- Titanium vapour fills the inside of this vacuum pump and coats every surface it can see. A metal film along a ceramic standoff would short 7 kV to earth. This part keeps some of the ceramic clean.
- The standoff is 7 mm across and 8 mm long between shoulders, with a 4 mm spigot, 2.5 mm long, at each end.
- Datum: the shoulder at the earthed end. Its spigot also has to locate in a 4.3 mm hole in a 2 mm bracket.
- The live strap lies on the other shoulder, 8 mm from the datum. Keep at least 2.5 mm of vacuum between live and earthed metal.
- It carries only the clamping of a light assembly, and is baked at 300 °C.
- Four per pump, 4,000 a year.

A small earthed cup round the standoff's foot gives the shade. It is 11 mm across and 4.5 mm high, and its rim reaches 4 mm up the ceramic. Half the standoff is covered, and 4 mm of vacuum remains to the live strap, against the 2.5 mm asked.

The bore is 10 mm, which leaves a 1.5 mm slot round the ceramic. The slot is 4 mm deep, so vapour entering at a slant mostly lands on the wall or high on the ceramic before it reaches the bottom. The ceramic's foot is what stays clean.

Floor and wall are both 0.5 mm. The thin floor uses little of the 2.5 mm spigot: 2 mm is left, enough to fill the bracket's hole. The standoff's shoulder traps the floor, so the cup needs no fastening of its own. Its 4.3 mm hole leaves play for gas to escape.

The cups are turned from 316L bar, which stays clean in vacuum and needs no drawing die.

The model, in OpenSCAD:

```openscad
// Standoff shield. Its underside, on the bracket, is z = 0; the datum shoulder rests on its floor, at z = 0.5.

$fn = 96;

SPIGOT_HOLE = 4.3;
SHIELD_D = 11;
SHIELD_H = 4.5;
SHIELD_T = 0.5;
eps = 0.01;

// One diameter of a round piece.
module barrel(d, z0, z1) {
    translate([0, 0, z0])
        cylinder(d = d, h = z1 - z0);
}

difference() {
    barrel(SHIELD_D, 0, SHIELD_H);
    barrel(SHIELD_D - 2 * SHIELD_T, SHIELD_T, SHIELD_H + eps);
    barrel(SPIGOT_HOLE, -eps, SHIELD_H + eps);
}
```
